- A raised seat across a hull floor, to which a battery clamp and an electronics plate are screwed. Three a machine, 36 a year.
- Datum: centre of the seat on the floor; x along the hull, y across.
- The 5 mm aluminium floor must not be pierced. Hull walls stand at y ±128.5.
- Clamp screws: M5 at y ±18. Plate screws: M5 at y ±85. One of the three positions takes both sets.
- Threads come from blind rivet nuts with 7 mm shanks, 14.5 mm long below the surface.
- Screw tips can reach 23 mm below the top surface.
- The nearest battery case begins 29.75 mm from the centre.
- Load: up to 320 N upward on the clamp screws, when the batteries are thrown up at 3 g.

The floor can't be drilled, so the threads have to stand above it. A channel with its open side down does this, and its two edges can be welded to the floor.

The screw tips set the height. At 24 mm there is still 1 mm between the longest reach and the floor. The 44 mm width keeps 7.75 mm from the battery. The 240 mm length covers the outer screws and ends 8.5 mm short of each wall.

The clamp pulls on the top web between its legs. With 320 N at mid-span, 41 mm between supports and 60 mm of web working, less two 7 mm holes, the stress is 3,280 / 69 = 48 MPa, which 3 mm 5052-H32 takes easily.

All three pieces get the same four 7 mm holes, so one program cuts every position, although two of them leave a pair unused. The blank is laser-cut and bent twice at 4 mm inside radius.

The model, in CadQuery:

```python
"""Bearer. A channel across the floor, with holes for rivet nuts."""

import cadquery as cq

SHEET, SHEET_R = 3, 4
STRAP_HOLE_Y = 18
RIVET_HOLE = 7
BEARER_W, BEARER_H, BEARER_L, BACKPLATE_HOLE_Y = 44, 24, 240, 85

inside = (
    cq.Workplane("XY")
    .box(BEARER_W - 2 * SHEET, BEARER_L, BEARER_H - SHEET, centered=(True, True, False))
    .edges("|Y and >Z")
    .fillet(SHEET_R)
)

bearer = (
    cq.Workplane("XY")
    .box(BEARER_W, BEARER_L, BEARER_H, centered=(True, True, False))
    .edges("|Y and >Z")
    .fillet(SHEET_R + SHEET)
    .cut(inside)
    .faces(">Z")
    .workplane(origin=(0, 0, BEARER_H))
    .pushPoints([(0, j * y) for y in (STRAP_HOLE_Y, BACKPLATE_HOLE_Y) for j in (-1, 1)])
    .hole(RIVET_HOLE)
)

result = bearer
```
